Inside a cycloidal joint reducer, two discs 7 mm thick roll against 41 loose needle rollers, 5 mm in diameter and 15.8 long, spaced evenly on a 100 mm circle with a throw of 0.9 mm, and this part holds those rollers. A bearing housing and a mid plate close it from either side, 16 mm apart inside, each entering it with a spigot of 98.98 mm diameter and 2 mm length that must centre it; M4 screws on a 122 mm circle, nine of ten equal places, and two 4 mm dowels on the same circle, 90 degrees either side of the empty place, pass through, and the outside is flush with neighbours of 136 mm. The joint gives 115 N m in grease, and four are needed a year.

The rollers' circle must be true to the spigots, or the discs bind once a turn. So I ream the 41 seats and bore the centre in one clamping on the mill, starting from a turned 6061-T6 blank.

The room of 16 mm plus two spigots makes it 20 thick. The bore is 99 mm, which leaves 0.02 on the spigots. It cuts into the seats just inside the rollers' centres, so each seat's mouth is about 4.9 mm wide and a 5 mm roller can't drop inward. The spigots stop the rollers lengthwise.

Aluminium is enough behind hard rollers. If only ten carry the torque, at a lever of up to 0.9 × 41 = 37 mm, each takes about 310 N, or 310 / (5 × 7) = 9 MPa on its seat beside one disc.

The dowel holes are 4.1 mm, because the dowels should only clock the ring and not fight the spigots. Twenty 9 mm holes take out weight and leave 3 mm of wall at the rim.

CAD program (build123d, mm):

```python
"""Pin ring."""

import math
from build123d import *

CLEAR = {2.2: 2.4, 3: 3.4, 4: 4.5, 5: 5.5, 6: 6.6}  # ISO 273 medium
ADD = Mode.ADD
CUT = Mode.SUBTRACT
SKETCH_PLANES = {"x": (Plane.YZ, 1), "y": (Plane.XZ, -1), "z": (Plane.XY, 1)}
CENTRE = [(0, 0)]


def polar(r, angle):
    return r * math.cos(math.radians(angle)), r * math.sin(math.radians(angle))


def bolt_circle(d, count, first=0):
    return [polar(d / 2, first + 360 * k / count) for k in range(count)]


def discs(d, points=CENTRE):
    with BuildSketch() as sketch:
        with Locations(*points):
            Circle(d / 2)
    return sketch.sketch


def pad(sketch, start, end, along="z", mode=ADD):
    """Extrudes a sketch between two places on an axis. It is drawn in (y, z), (x, z) or (x, y)."""
    plane, sign = SKETCH_PLANES[along]
    extrude(plane.offset(sign * start).location * sketch, amount=abs(end - start), dir=plane.z_dir * math.copysign(1, sign * (end - start)), mode=mode)


def pocket(sketch, start, end, along="z"):
    pad(sketch, start, end, along, CUT)


def flat_piece(shape, thickness, *cut_outs):
    """A flat piece from z = 0 up: its outline, less its holes, all of them through."""
    with BuildPart() as part:
        pad(shape, 0, thickness)
        for sketch in cut_outs:
            pocket(sketch, 0, thickness)
    return part.part


DRUM_D = 136
DRUM_SCREWS = bolt_circle(122, 10)
DRUM_DOWELS = bolt_circle(122, 2, 90)
CLOCKING_HOLE = 4.1
PINS = 41
PIN_CIRCLE = 100
PIN_D = 5
PIN_SEAT = PIN_D + 0.02
DISC_ROOM = 16
RING_BORE = 99
RING_SPIGOT_L = 2
RING_T = DISC_ROOM + 2 * RING_SPIGOT_L
RING_CORES, RING_CORE_D = bolt_circle(121, 10, 9.6) + bolt_circle(121, 10, -9.6), 9

result = flat_piece(discs(DRUM_D), RING_T, discs(RING_BORE), discs(PIN_SEAT, bolt_circle(PIN_CIRCLE, PINS)), discs(CLEAR[4], DRUM_SCREWS[1:]), discs(CLOCKING_HOLE, DRUM_DOWELS), discs(RING_CORE_D, RING_CORES))
```
